- The end cover that rests in the angler's palm. It carries one end of the spool shaft and the drum for the spool's brake.
- Datum: spool axis and the frame's palm face, z inward.
- Frame: a 63 mm ring with a 49 mm bore, open to a window from z = 12. M2.5 threads at radius 28, at 90°, 210° and 330°.
- Bearing, 10 mm outside, 4 mm wide, from z = -0.5.
- The shaft ends at z = -1.5, against a bonded shim 8.8 mm across and 0.8 mm thick.
- Brake shoes need a drum 24 mm in diameter, at least from z = 7 to 12.
- The spool's flange is 44 mm across, from z = 16 to 17. Line of 0.35 mm mustn't pass behind it.
- Radial load on the bearing: 46 N, with the line at the near end of the spool.
- Wet with salt water; 12,000 a year.

Bearing, drum and spigot must share one axis, so I turn them in one chucking from 6061-T6, then drill it and anodise it.

- The spigot is 48.92 mm across in the 49 mm bore. A waist between two lands shortens the close fit; the wall there is 1 mm.
- The spigot's rim runs on to z = 17, round the spool's flange. Its 44.4 mm bore leaves a gap of 0.2 mm, too narrow for the line.
- The drum is a free-standing wall 1.2 mm thick. Ring-shaped pockets on both sides of it take out weight, down to a skin that thins from 2.3 mm near the bearing to 1.25 mm at the spigot.
- The outside is slightly domed and its edge rounded, for the palm. Three countersunk screws lie below the surface.

The part in FreeCAD (millimetres):

```python
"""Palm cover.

Z runs inward along the spool axis, as in the brief, but the frame's palm face, the brief's z = 0, lies at z = -60.5 here.
"""

from math import cos, radians, sin, tan

import FreeCAD as App
import Part
from FreeCAD import Vector


def polar(r, angle, about=(0, 0)):
    return about[0] + r * cos(radians(angle)), about[1] + r * sin(radians(angle))


palm_r = 31.5
bore_r = 24.5
palm_z = -60.5
mid_z = -28.5
window = 40
window_0 = mid_z - window / 2
recess_r = 22.2
palm_screw_r, palm_screws = 28, [90, 210, 330]
sunk_d = 5
spool_w = 30
shaft_ends = (-62, 23.4)
palm_bearing_z = -61
drum_r = 12
drum_mouth_z = -47.5
shim_d, shim_t, seat_fit = 9, 0.8, 0.01


def shape(points):
    """A polygon; a third number rounds that corner."""
    corners = [Vector(p[0], 0, p[1]) for p in points]
    edges = []
    last = corners[-1]
    for i, corner in enumerate(corners):
        if len(points[i]) == 3:
            r = points[i][2]
            back = (corners[i - 1] - corner).normalize()
            ahead = (corners[(i + 1) % len(corners)] - corner).normalize()
            half = back.getAngle(ahead) / 2
            start = corner + back * (r / tan(half))
            middle = corner + (back + ahead).normalize() * (r / sin(half) - r)
            end = corner + ahead * (r / tan(half))
            edges.append(Part.LineSegment(last, start).toShape())
            edges.append(Part.Arc(start, middle, end).toShape())
            last = end
        else:
            edges.append(Part.LineSegment(last, corner).toShape())
            last = corner
    return Part.Face(Part.Wire(edges))


def notch(span, r, root):
    """The four corners of a groove in a profile."""
    return [(r, span[0]), (root, span[0]), (root, span[1]), (r, span[1])]


def turned(profile):
    return shape(profile).revolve(Vector(0, 0, 0), Vector(0, 0, 1), 360)


palm_screw_at = [polar(palm_screw_r, a) for a in palm_screws]
spool_0 = mid_z - spool_w / 2
palm_top, palm_rim_z, palm_floor_z, palm_screw_z, drum_floor_z = -64, -62, -61.7, -62.1, palm_bearing_z + 4
spigot_r, waist_r, waist, palm_pockets = bore_r - 0.04, 23.2, (-58, window_0 - 1.5), [(6.5, drum_r), (drum_r + 1.2, recess_r)]
palm_cover_profile = [
    (0, palm_top), (12, palm_top, 150), (palm_r, palm_rim_z, 0.8), (palm_r, palm_z), (spigot_r, palm_z), *notch(waist, spigot_r, waist_r),
    (spigot_r, window_0 + 1), (recess_r + 0.8, spool_0), (recess_r, spool_0), (recess_r, drum_mouth_z), (drum_r + 0.6, drum_mouth_z), (drum_r, drum_mouth_z - 0.6),
    (drum_r, drum_floor_z), (5 - seat_fit / 2, drum_floor_z), (5 - seat_fit / 2, palm_bearing_z),
    (shim_d / 2, palm_bearing_z), (shim_d / 2, shaft_ends[0] - shim_t), (0, shaft_ends[0] - shim_t)]

cover = turned(palm_cover_profile)
for inner, outer in palm_pockets:
    floor = Vector(0, 0, palm_floor_z)
    depth = drum_mouth_z - palm_floor_z
    cover = cover.cut(Part.makeCylinder(outer, depth, floor).cut(Part.makeCylinder(inner, depth, floor)))

# the screws enter from the palm side
sunk_r = sunk_d / 2 + palm_screw_z - palm_top
for x, y in palm_screw_at:
    top = Vector(x, y, palm_top)
    cover = cover.cut(Part.makeCylinder(1.45, palm_z - palm_top, top))
    cover = cover.cut(Part.makeCone(sunk_r, 0, sunk_r, top))

result = cover.removeSplitter()
Part.show(result)
```
